A slider on a hand-turned screw must not rotate, and must stop at both ends of its travel. I need the rod that does both.

It spans two plates, each 16 mm thick, with 371 mm between their inner faces. Datum is the outer face of the front plate. The plates and the slider have 8.2 mm holes for the rod, and an M5 set screw in each plate bears on it. The slider is 20 long; its middle has to stop at 69 and at 313. A clamping screw in the slider also presses on the rod. The forces are those of a hand on a small wheel. Water and detergent get on it. The quantity is 600 a year.

An 8 mm bright bar of 304 fits the 8.2 mm holes as it comes, so nothing is turned along its length. It is sawn to 403 mm, flush with both plates' outer faces, so that each set screw bears on full metal.

For the stops I cut two grooves, 1 mm wide and 7 mm across at the root, for standard 0.9 mm snap-on clips. They are centred at 58.5 and 323.5 mm. The space between them is 264 mm: the slider's 20 plus its 244 of travel. Collars with set screws could be moved by mistake; a groove can't. The clips go on after the rod has been pushed through the plates and the slider, so the rod needs no shoulder and goes in from either end.

The model, in OpenSCAD:

```openscad
// Guide rod, with its two clip grooves. z counts from the outer face of the front plate; DRIVE_X, HOME_X and DOSE_X count from the front of the machine's base.

$fn = 96;

SIDES = [-1, 1];  // toward the front plate, toward the rear plate
DRIVE_X = 488;
PLATE_T = 16;
STROKE = 275;
DRIVE_L = 96 + STROKE;
GUIDE_D = 8;
SLIDER_L = 20;
HOME_X = DRIVE_X + (DRIVE_L + STROKE) / 2;  // middle of the piston of the air cylinder between the plates, at rest
DOSE_X = [HOME_X - STROKE + 5, HOME_X - 26];  // two clips on the guide rod keep the slider's middle between these
GUIDE_L = DRIVE_L + 2 * PLATE_T;

// [root diameter, z0, z1]
GUIDE_GROOVES = [
    for (i = [0, 1])
        let (z = DOSE_X[i] + SIDES[i] * (SLIDER_L / 2 + 0.5) - DRIVE_X + PLATE_T)
            [7, z - 0.5, z + 0.5]
];

module groove(root, z0, z1) {
    translate([0, 0, z0])
        linear_extrude(z1 - z0)
            difference() {
                circle(r = GUIDE_D);
                circle(d = root);
            }
}

difference() {
    cylinder(d = GUIDE_D, h = GUIDE_L);
    for (g = GUIDE_GROOVES)
        groove(g[0], g[1], g[2]);
}
```
